This conductor carries current from an aluminium bracket into a vacuum bottle and holds the fixed contact. Heights are measured downward from the bracket's face.

- At 0: the bracket, with a 13.5 mm hole. An M12 screw from above reaches 22 mm into the stem.
- At 4 mm: the outer face of the bottle's end cup, 1 mm stainless sheet with a 34 mm hole. The joint must be vacuum-tight.
- At 71 mm: the contact's back, with a central recess 16 mm wide and 3 mm deep. A support ring, 2 mm thick with a 24 mm bore, lies on that back.

A shield with a 53 mm opening surrounds the stem inside the bottle. The stem carries 630 A continuously and 25 kA for 4 s, and takes 2,440 N upward from the closed contacts. All joints inside are furnace-brazed. Quantity: 6,000 a year.

Vacuum and brazing heat call for oxygen-free copper, which gives off little gas. The shape is round throughout, so it is turned in two chuckings.

A head 44 mm across and 4 mm thick fills the space between cup and bracket and gives a broad current joint. Below it a 33.94 mm neck enters the cup's hole with 0.03 mm of braze gap all round. The shank is 30 mm. Where the M12 thread hollows it, 594 mm² remain: 1.1 A/mm² in service, and about 45 K of heating in the 4 s fault. Only the short steps at the contact have less, 450 mm² inside the support ring.

The thread is 25 mm deep and blind. Below the cup the vacuum surrounds the shank, so the thinnest barrier is the wall round the thread: 9 mm of solid copper, with over 40 mm beneath. So it can't open the vacuum. Two steps at the lower end, 23.94 and 15.94 mm, centre support ring and contact for brazing. The contact presses on the ring between them, 250 mm², with about 10 MPa, which soft copper bears.

CAD program (build123d, mm):

```python
"""Fixed stem."""

import math
from functools import cache
from build123d import *

UNDER_FACE = (Align.CENTER, Align.CENTER, Align.MAX)
DRILL_POINT = 140
TAP_RUN_OUT = 3
COLUMN_Z = (248, 479)
FIXED_FACE_Z = 400
CONTACT_T = 8
CERAMIC_Z = (317, 463)
CUP_H = 12
CUP_HOLE = 34
BRAZE_GAP, PILOT_D, PILOT_L = 0.03, 16, 3
SUPPORT_HOLE = 24
SUPPORT_T = 2
HEAD_D = 44
STEM_THREAD = 25
PITCH = {3: 0.5, 4: 0.7, 5: 0.8, 6: 1, 8: 1.25, 10: 1.5, 12: 1.75, 16: 2}


def half_section(*points):
    """(radius, height) points of a turned piece."""
    with BuildSketch(Plane.XZ) as sketch:
        Polygon(*points, align=None)
    return sketch.sketch


def core_size(thread):
    return round(thread - PITCH[thread], 1)


def point_length(d, angle=DRILL_POINT):
    return d / 2 / math.tan(math.radians(angle / 2))


def blind_hole(d, depth):
    """The room that a drill leaves under z = 0."""
    with BuildPart() as hole:
        revolve(half_section((0, 0), (d / 2, 0), (d / 2, -depth), (0, -depth - point_length(d))), Axis.Z)
    return hole.part


def tapped_hole(thread, depth):
    """A blind thread under z = 0, with its core drilled deeper."""
    with BuildPart() as hole:
        add(blind_hole(core_size(thread), depth + TAP_RUN_OUT * PITCH[thread]))
        Cylinder(thread / 2, depth, align=UNDER_FACE)
    return hole.part


def stem_tip(r, back, side):
    """Section points of the steps that take the support and the contact, whose back lies at that height."""
    seat, pilot, shoulder, end = SUPPORT_HOLE / 2 - BRAZE_GAP, PILOT_D / 2 - BRAZE_GAP, back - side * SUPPORT_T, back + side * (PILOT_L - 0.1)
    return (r, shoulder), (seat, shoulder), (seat, back), (pilot, back), (pilot, end - side * 0.5), (pilot - 0.5, end), (0, end)


@cache
def make_fixed_stem():
    """Hangs from the upper bracket on z = 0."""
    head, back, neck = CERAMIC_Z[1] + CUP_H - COLUMN_Z[1], FIXED_FACE_Z + CONTACT_T - COLUMN_Z[1], CUP_HOLE / 2 - BRAZE_GAP
    with BuildPart() as stem:
        revolve(half_section((0, 0), (HEAD_D / 2 - 0.5, 0), (HEAD_D / 2, -0.5), (HEAD_D / 2, head), (neck, head), (neck, head - 4), (15, head - 6), *stem_tip(15, back, -1)), Axis.Z)
        add(tapped_hole(12, STEM_THREAD), mode=Mode.SUBTRACT)
    return stem.part


result = make_fixed_stem()
```
